- Needed: 400 a year, one on the front of each electric rod actuator. It carries the wiper that keeps dust off a 30 mm rod.
- Datum: the front block's face, on the rod's axis; x forward.
- Front block: 34 mm bore, free for 2.5 mm behind the face; four M2.5 threads, 7 deep, on a 43 circle at 0, 90, 180 and 270°.
- Wiper: standard 30 x 38 x 5/6.5. It needs a groove 38 in diameter and 5 wide, open to 34 at the front, and is folded in by hand.
- Around it: four M5 screws on a 45 square, with washers 9.2 across.
- Ahead: the rod's end flange comes back to x 18.
- Motion: the rod slides at 200 mm/s. The only load is the wiper's drag.

The wiper has to sit true to the rod, so the collar is turned from 6061 bar, with the pilot and the wiper's groove cut in the same chucking. The pilot is 33.94 mm and 2 long, which leaves 0.5 mm before whatever lies in the block's bore.

The groove runs from 2 to 7 mm ahead of the face. Behind it the bore is 31 mm, 0.5 mm clear of the rod all round, so metal never touches the chrome.

The screws fix the length. Their heads sit in counterbores 3 mm deep, which must end in front of the groove; at 11 mm long the collar keeps 1 mm between the two. An outside of 50 mm leaves 1 mm beyond the counterbores and stays 2 mm clear of the M5 washers.

CAD program (CadQuery, mm):

```python
"""Collar. Its z is the brief's x: forward from the front block's face, on the rod's axis."""

import math
import cadquery as cq

COLLAR_L = 11
LEAD_IN, EDGE = 0.5, 0.3  # chamfers of bores and spigots; broken edges
PILOT_PLAY = 0.06
BUSH_D = 34
ROD_WAY = 31
COLLAR_D = 50
COLLAR_PILOT_L = 2
COLLAR_PCD = 43
COLLAR_SINK = 3
WIPER_D, WIPER_L, WIPER_Z, WIPER_MOUTH = 38, 5, 2, 34  # groove of a DH 30 wiper
CLEAR = {2: 2.4, 2.5: 2.9, 3: 3.4, 4: 4.5, 5: 5.5}
SINK = {2: 4.2, 2.5: 5, 3: 6, 4: 7.6}


def polar(d, angles):
    return [(d / 2 * math.cos(math.radians(a)), d / 2 * math.sin(math.radians(a))) for a in angles]


def chamfered(*corners):
    """A turned outline as (diameter, z) points; a third number is the chamfer at that corner."""
    points = []
    for k, (d, z, *size) in enumerate(corners):
        if not size:
            points.append((d, z))
            continue
        for other in (corners[k - 1], corners[(k + 1) % len(corners)]):
            run = math.hypot((other[0] - d) / 2, other[1] - z)
            points.append((d + (other[0] - d) * size[0] / run, z + (other[1] - z) * size[0] / run))
    return points


def half_section(points):
    return cq.Workplane("XZ").polyline([(d / 2, z) for d, z in points]).close()


COLLAR_SCREWS = polar(COLLAR_PCD, (0, 90, 180, 270))
COLLAR_PROFILE = chamfered(
    (ROD_WAY, -COLLAR_PILOT_L), (BUSH_D - PILOT_PLAY, -COLLAR_PILOT_L, EDGE), (BUSH_D - PILOT_PLAY, 0), (COLLAR_D, 0, EDGE), (COLLAR_D, COLLAR_L, LEAD_IN),
    (WIPER_MOUTH, COLLAR_L, LEAD_IN), (WIPER_MOUTH, WIPER_Z + WIPER_L), (WIPER_D, WIPER_Z + WIPER_L), (WIPER_D, WIPER_Z), (ROD_WAY, WIPER_Z))

collar = (
    half_section(COLLAR_PROFILE)
    .revolve(360, (0, 0, 0), (0, 1, 0))
    .faces(">Z")
    .workplane(origin=(0, 0, COLLAR_L))
    .pushPoints(COLLAR_SCREWS)
    .cboreHole(CLEAR[2.5], SINK[2.5], COLLAR_SINK)
)

result = collar
```
